A wall-climbing robot's fan blows its air away from the wall through a duct. This part carries the stream on from the duct's end and keeps fingers out. Heights are from the wall, on the fan's axis.

- Duct: 72 mm outside from 84.7 mm up, 69 mm bore, end at 94.2 mm with a 1 mm, 45° outside chamfer.
- The fan motor, 28 mm across, stands on the axis up to 121 mm. The part is lowered over it.
- Three motor leads leave toward the tail at 108 mm height, 8 mm apart, and are threaded through with 6 mm plugs on.
- A 12 mm test finger must not pass.
- A battery housing begins 45 mm behind the axis. Nothing may stand higher than 150 mm.
- Load: the air stream and handling. Outdoors, in sun, beside a warm motor.
- Ten a year.

Sun and a warm motor decide the material: ASA stands both better than PLA. The part is printed standing on its collar.

The collar slips over the duct with 0.15 mm play all round for glue, and an inner cone rests on the duct's chamfer, which sets height and centre. Above it a 1.2 mm wall narrows from 68.2 to 65.6 mm inside and ends at 135 mm, clear of the motor's end.

The guard is a ring 48 mm across, 1.2 mm thick and 6 mm deep, on four spokes. It leaves 8.8 mm to the motor and at most 9.5 mm to the wall, so the finger stops at both, and the motor passes through its middle. The ring hangs free in the print and needs support.

Three 6.4 mm holes let the plugs through, with 1.6 mm of wall between them.

CAD program (FreeCAD, mm):

```python
"""Nozzle."""

import FreeCAD as App
import Part
from FreeCAD import Vector

TOP_Z, OUTLET_D, NOZZLE_WALL = 135, 68, 1.2
COLLAR_D, COLLAR_Z, NOZZLE_FOOT_D = 74.6, (88.8, 95.8), 70.6
DUCT_D, DUCT_TOP = 72, 94.2
DUCT_CHAMFER = 1
PHASE_PITCH = 8
PHASE_Z = 108
GRILLE_T = 1.2
OUTLET_RING_R, OUTLET_RING_Z = 24, (113, 119)                          # finger guard in the nozzle; the motor passes through it
BULLET = (4, 6, 12)                         # phase plug: pin, sleeve, the sleeve's length
Y = Vector(0, 1, 0)
Z = Vector(0, 0, 1)


sleeve, foot = DUCT_D / 2 + 0.15, NOZZLE_FOOT_D / 2 - NOZZLE_WALL
cone = lambda r: DUCT_TOP - DUCT_CHAMFER + DUCT_D / 2 - r        # rests on the duct's chamfer
points = [(COLLAR_D / 2, COLLAR_Z[0]), (COLLAR_D / 2, COLLAR_Z[1]), (NOZZLE_FOOT_D / 2, COLLAR_Z[1]), (OUTLET_D / 2, TOP_Z),
          (OUTLET_D / 2 - NOZZLE_WALL, TOP_Z), (foot, cone(foot)), (sleeve, cone(sleeve)), (sleeve, COLLAR_Z[0])]
profile = Part.makePolygon([Vector(x, 0, z) for x, z in [*points, points[0]]])
nozzle = Part.Face(profile).revolve(Vector(0, 0, 0), Z, 360)

holes = [Part.makeCylinder((BULLET[1] + 0.4) / 2, 6, Vector(k * PHASE_PITCH, DUCT_D / 2, PHASE_Z), -Y)
         for k in (-1, 0, 1)]               # the phase leads pass with their plugs on
nozzle = nozzle.cut(holes)

ring_z, ring_h = OUTLET_RING_Z[0], OUTLET_RING_Z[1] - OUTLET_RING_Z[0]
guard = Part.makeCylinder(OUTLET_RING_R, ring_h, Vector(0, 0, ring_z))
guard = guard.multiFuse([
    Part.makeBox(OUTLET_D, GRILLE_T, ring_h, Vector(-OUTLET_D / 2, -GRILLE_T / 2, ring_z)),
    Part.makeBox(GRILLE_T, OUTLET_D, ring_h, Vector(-GRILLE_T / 2, -OUTLET_D / 2, ring_z)),
]).removeSplitter()
guard = guard.cut(Part.makeCylinder(OUTLET_RING_R - GRILLE_T, ring_h, Vector(0, 0, ring_z)))
guard.rotate(Vector(0, 0, 0), Z, 45)

result = nozzle.fuse(guard).removeSplitter()
Part.show(result)
```
